- Safety stop for a camera gimbal of 1 kg that hangs from a deck on four soft rubber balls. Two posts limit how far the balls stretch, and catch the gimbal if one tears.
- Datum: the deck's underside, on the post's axis.
- Deck: 2 mm thick, with a 3.2 mm hole for an M3 x 8 screw from above.
- Gimbal plate: from 15 to 17 mm below the datum at rest, with a 9 mm hole on the axis.
- The gimbal may drop 2.5 mm from rest. It must sway 1.5 mm to any side without touching.
- A wall of the gimbal stands 7.5 mm from the axis, below the plate.
- Load: 50 N on the two posts together at 5 g, if the balls fail.
- Two per aircraft, one aircraft. Fitted from below, after the gimbal is in place.

In normal flight the post must touch nothing, or it would carry vibration past the rubber. So the stem is 6 mm across in the 9 mm hole, which leaves 1.5 mm all round.

The stem is 19.5 mm long: 17 mm to the underside of the plate at rest, plus the 2.5 mm of drop. The head is 12 mm across, so it can't pass the 9 mm hole even when the gimbal has swayed fully to one side. It also stays 1.5 mm from the gimbal's wall. It is 1.5 mm thick, ample for 25 N.

I turn it in one piece from 6061-T6 bar and tumble it. The top is tapped M3, 7 mm deep. The 8 mm screw loses 2 mm in the deck and has 6 mm of thread, so it clamps before it bottoms. A small chamfer at the top helps the post through the plate's hole.

The model, in OpenSCAD:

```openscad
/* Damper post. Hangs from the deck, clear of the gimbal's plate; its head ends the dampers' stretch, and holds the gimbal if one tears.
z is up from where the stem meets the head; the brief's datum, the deck's underside, is the stem's top at z = 19.5. */

$fn = 96;

M3 = 3;
PLATE = 2;
ARM_Z = 299;
CLAMP_H = 13;
DECK_LOW = ARM_Z - CLAMP_H - PLATE;
FOAM_D = 20;
RAIL_PITCH = FOAM_D - 1;  // two foam-covered rails above the deck, tied together with the foam squeezed by 1 mm
BOX = 15;
UPPER_RAIL_Z = DECK_LOW - BOX / 2;
LOWER_RAIL_Z = UPPER_RAIL_Z - RAIL_PITCH;
CROSS_DECK_Z = LOWER_RAIL_Z - BOX / 2 - PLATE;
ROLL_Z = 108;
ARCH_TOP = 123;
TAP_DEPTH = 7;
DAMPER_POST_D = 6;
DAMPER_POST_HEAD = [12, 1.5];
DAMPER_TRAVEL = 2.5;
DAMPER_Z = ROLL_Z + ARCH_TOP + PLATE;
DAMPER_H = CROSS_DECK_Z - DAMPER_Z;  // under load
DAMPER_POST_H = DAMPER_H + PLATE + DAMPER_TRAVEL;
CHAMFER = 0.3;
eps = 0.01;

module post() {
    difference() {
        rotate_extrude()
            polygon([
                [0, -DAMPER_POST_HEAD[1]],
                [DAMPER_POST_HEAD[0] / 2, -DAMPER_POST_HEAD[1]],
                [DAMPER_POST_HEAD[0] / 2, 0],
                [DAMPER_POST_D / 2, 0],
                [DAMPER_POST_D / 2, DAMPER_POST_H - CHAMFER],
                [DAMPER_POST_D / 2 - CHAMFER, DAMPER_POST_H],
                [0, DAMPER_POST_H]
            ]);
        translate([0, 0, DAMPER_POST_H - TAP_DEPTH])
            cylinder(d = M3, h = TAP_DEPTH + eps);
    }
}

post();
```
